Design the sliding member of a five-port air valve, which moves 5 mm each way in a 15 mm bore. From the bore's middle, each side has a 20 mm chamber with edges at 12 and 20 mm and 45° flanks, and an end land from 31.8 to 44.2 mm. At rest the lands inside the chambers are sealed and the chambers open outward; edges switch at half stroke. Open paths need 50 mm², the area of an 8 mm bore.

Seals are 15 x 9 x 1.4 mm profile rings, 15.3 mm over the crown. Pistons push with up to 643 N at 50 mm on the right and 80 mm on the left. A centring pack, 26 mm long with 9.3 mm bores, starts 45 mm left of the middle and loads a DIN 6799 size 7 clip with 64 N. The air is not oiled. 10,000 a year.

Half-stroke switching puts seals 2.5 mm inside each chamber edge, at 9.5 and 17.5 mm. The end seals sit at 38 mm, the middle of their lands, and stay on them at both ends of travel.

All features are round, so the spool is turned from 6061-T6 bar, with the collars and seal grooves in one chucking, and hard anodised against wear. Only the two 10 mm end collars guide, at 14.9 mm. The four switching collars are 14.3 mm and never touch the lands. Their grooves are 9 mm in diameter and 1.6 mm wide, so a seal sits 2.65 mm deep and has only 2.35 mm to lift under a chamber's wall.

Collars are 4 mm long and bevelled to 12.5 mm. That leaves 1.24 mm to an open flank, or 59 mm². The 9 mm waist leaves 113 mm² in the bore. The clip groove, 6.95 mm in diameter, is the weakest section: 643 / 37.9 = 17 MPa.

CAD program (build123d, mm):

```python
"""Spool."""

from math import radians, tan
from build123d import *

BODY_L = 90
HOUSING_L = 30
END = BODY_L / 2
BORE, STROKE = 15, 5
CHAMBER_X = 16
CHAMBER_L = 8
GROOVE_D = 9
GROOVE_W = 1.6
INNER_RING, OUTER_RING = CHAMBER_X - (CHAMBER_L + STROKE) / 2, CHAMBER_X + (CHAMBER_L - STROKE) / 2
END_RING = 38
RINGS = [-END_RING, -OUTER_RING, -INNER_RING, INNER_RING, OUTER_RING, END_RING]
GUIDE_D, GUIDE_L, COLLAR_D, COLLAR_L, BEVEL_D, WAIST_D, BREAK, CENTRE_L = 14.9, 10, 14.3, 4, 12.5, 9, 0.3, 2.5
COLLARS = [(-END, GUIDE_L - END, GUIDE_D), *[(x - COLLAR_L / 2, x + COLLAR_L / 2, COLLAR_D) for x in RINGS[1:-1]], (END - GUIDE_L, END, GUIDE_D)]
NOSE, TAIL = END + STROKE, -END - HOUSING_L - STROKE  # the driving piston lands on body or housing and ends the stroke
RECESS_L = 26
CLIP_T = 0.9
CLIP_GROOVE, CLIP_SLOT = 6.95, 1  # the standard's 7 h11 x 0.94 to 0.99 once anodised
CLIP_X = -END - RECESS_L
CLIP_FLANK = CLIP_X - CLIP_T  # the spring holds the clip against this side of its groove
CORE_DRAFT = 1.5


def taper(length, angle=CORE_DRAFT):
    return length * tan(radians(angle))


def spool_outline():
    """Half section of the spool without its grooves as (z, radius), from tail to nose."""
    waist, bevel = WAIST_D / 2, BEVEL_D / 2
    points = [(TAIL, waist - BREAK), (TAIL + BREAK, waist)]
    for a, b, d in COLLARS:
        run = d / 2 - bevel
        points += [(a, waist), (a, bevel), (a + run, d / 2), (b - run, d / 2), (b, bevel), (b, waist)]
    return points + [(NOSE - BREAK, waist), (NOSE, waist - BREAK)]


with BuildPart() as spool:
    with BuildSketch(Plane.XZ):
        Polygon((0, TAIL), *[(r, z) for z, r in spool_outline()], (taper(CENTRE_L, 30), NOSE), (0, NOSE - CENTRE_L), align=None)
        with Locations(*[(GROOVE_D / 2, z) for z in RINGS]):
            Rectangle(BORE, GROOVE_W, align=(Align.MIN, Align.CENTER), mode=Mode.SUBTRACT)
        with Locations((CLIP_GROOVE / 2, CLIP_FLANK)):
            Rectangle(WAIST_D, CLIP_SLOT, align=Align.MIN, mode=Mode.SUBTRACT)
    revolve(axis=Axis.Z)

result = spool.part
```
